Both ends of an outdoor 12 kV insulator need a live fitting on the 30 mm glass-epoxy rod, which carries a contact saddle and passes a hook stick's pull of up to 150 N, square to the rod, into it. Measured from the rod's end, the saddle (30 mm wide) and its U strap (24 mm wide) are centred at 19.5 mm, both with an inside radius of 19 mm, and they must neither slide nor turn. Silicone of 38 mm diameter covers the rod from 40 mm onward and must seal it against salt fog where it meets the fitting; 100,000 fittings are needed a year.

This fitting grips a rod, seats a saddle and keeps water out. At 100,000 a year it is cold extruded as a cup from soft C10C steel, which can then be crimped on the rod, and it is zinc plated against salt. The 5 mm floor is as thick as the wall, which suits extrusion.

The 30.1 mm bore slides over the rod and grips 35 mm of it. The last 5 mm of the mouth opens to 34 mm, so the silicone runs in as a 2 mm thick ring round the rod and seals it.

A waist, turned to 38 mm diameter and 30.4 mm wide, leaves the saddle 0.4 mm of play along the rod, and is knurled against turning. It lies wholly over the gripped length, so the pull goes straight through the wall into the rod. A 3 mm groove along one side fills with silicone.

The model, in CadQuery:

```python
"""End cap, mouth up. z counts from the outside of its closed end; the rod's end rests on the floor at z = 5."""

import cadquery as cq

TRUNK_L = 287
END_CAP_D, END_CAP_L, END_CAP_R, SLIT_W, SLIT_L = 40, 45, 4.5, 3, 39
FITTING_BORE = 30.1
END_CAP_T = 5
SEAL_D = 34
SEAL_L = 5
SLIT_FLOOR = 17.8
CAP_WAIST = 38
SEAT_PLAY = 0.4
SADDLE_X = 164
SADDLE_W = 30
SADDLE_AT = TRUNK_L / 2 + END_CAP_L - SADDLE_X  # from the end of its cap


def groove(floor, width, reach):
    """The room of a lengthwise groove on the -y side of a fitting."""
    return cq.Workplane("XZ").workplane(offset=floor).slot2D(2 * reach, width, 90).extrude(END_CAP_T)


r, waist, mouth = END_CAP_D / 2, CAP_WAIST / 2, END_CAP_L - SEAL_L
low, high = (SADDLE_AT + s * (SADDLE_W + SEAT_PLAY) / 2 for s in (-1, 1))

result = (
    cq.Workplane("XZ")  # the knurled waist places the saddle and keeps it from turning
    .moveTo(0, 0)
    .lineTo(r - END_CAP_R, 0)
    .tangentArcPoint((r, END_CAP_R), relative=False)
    .lineTo(r, low)
    .lineTo(waist, low)
    .lineTo(waist, high)
    .lineTo(r, high)
    .lineTo(r, END_CAP_L)
    .lineTo(SEAL_D / 2, END_CAP_L)
    .lineTo(SEAL_D / 2, mouth)
    .lineTo(FITTING_BORE / 2, mouth)
    .lineTo(FITTING_BORE / 2, END_CAP_T)
    .lineTo(0, END_CAP_T)
    .close()
    .revolve(360, (0, 0, 0), (0, 1, 0))
    .cut(groove(SLIT_FLOOR, SLIT_W, SLIT_L).translate((0, 0, END_CAP_L)))
)
```
